A mould shuttle rolls on six legs. Each leg is a wheel housing that must come off for service, and this plate joins it to the shuttle.

Datum: the wheel's centre in plan; x points outward, y along the track.
- Housing: upright box tube, 90 mm in x and 160 mm in y, wall 8 mm, centred on the datum. Its open top is 15 mm below the shuttle's seat.
- Seat: four box tubes side by side, covering y = ±140 mm, from x = -60 mm (the shuttle's edge) to +50 mm. They have M10 threads at x = -20 and +25 mm, y = ±105 mm.
- Weight: up to 10 kN on one wheel. Driving: up to 1.5 kN along y at the rail, 275 mm below the seat.
- Another shuttle passes 85 mm outward from the datum.
- The screws must be reachable from below.

72 a year.

The gap between housing and seat sets the thickness at 15 mm. So the plate is laser-cut from 15 mm S355 and welded on the housing as its lid.

It measures 110 x 300 mm. In x it matches the seat from edge to edge and stays 35 mm clear of the passing shuttle. In y it covers all four tubes and runs 10 mm past them.

Most of the weight goes straight down into the housing. If the outer tubes carry a quarter each, 2.5 kN acts 25 mm outside the housing's wall: 62 Nm on a 110 x 15 section is 15 MPa.

The four 11 mm holes lie 25 mm outside the housing, so a key reaches the screws from below. Driving tips the leg with 1.5 kN x 275 mm = 412 Nm. Over 210 mm that puts about 1 kN on each screw of one pair.

The model, in build123d:

```python
"""Lower leg plate."""

from build123d import *

PLATEN_W = 1550
INNER_RAIL = 835
LEG_PLATE_T = 15
LEG_W = 300
EAR_W = 70
LOWER_EAR = 110
EAR_SCREWS = (40, 85)
EAR_CELLS = [(k - 1.5) * EAR_W for k in range(4)]
ON = (Align.CENTER, Align.CENTER, Align.MIN)
X, Y, Z = Vector(1, 0, 0), Vector(0, 1, 0), Vector(0, 0, 1)


def toward(point, way):
    """The place at point whose z axis looks along way."""
    return Location(Plane(point, x_dir=Y if abs(way.X) > 0.9 else X - way * way.X, z_dir=way))


def holes(d, points, way=Z, depth=None):
    """Drills the piece being built along way: right through, or from each point to a depth."""
    with Locations(*[toward(p, way) for p in points]):
        Cylinder(d / 2, depth or 2000, align=ON if depth else Align.CENTER, mode=Mode.SUBTRACT)


def pad(size, *points, mode=Mode.ADD):
    """Adds a block to the piece being built, standing on each point."""
    with Locations(*points):
        Box(*size, align=ON, mode=mode)


def leg_screws(rail):
    return [(PLATEN_W / 2 + x - rail, y) for x in EAR_SCREWS for y in (EAR_CELLS[0], EAR_CELLS[-1])]


rail = INNER_RAIL
ear = LOWER_EAR

with BuildPart() as plate:
    pad((ear, LEG_W, LEG_PLATE_T), ((PLATEN_W + ear) / 2 - rail, 0, 0))
    holes(11, leg_screws(rail))

result = plate.part
```
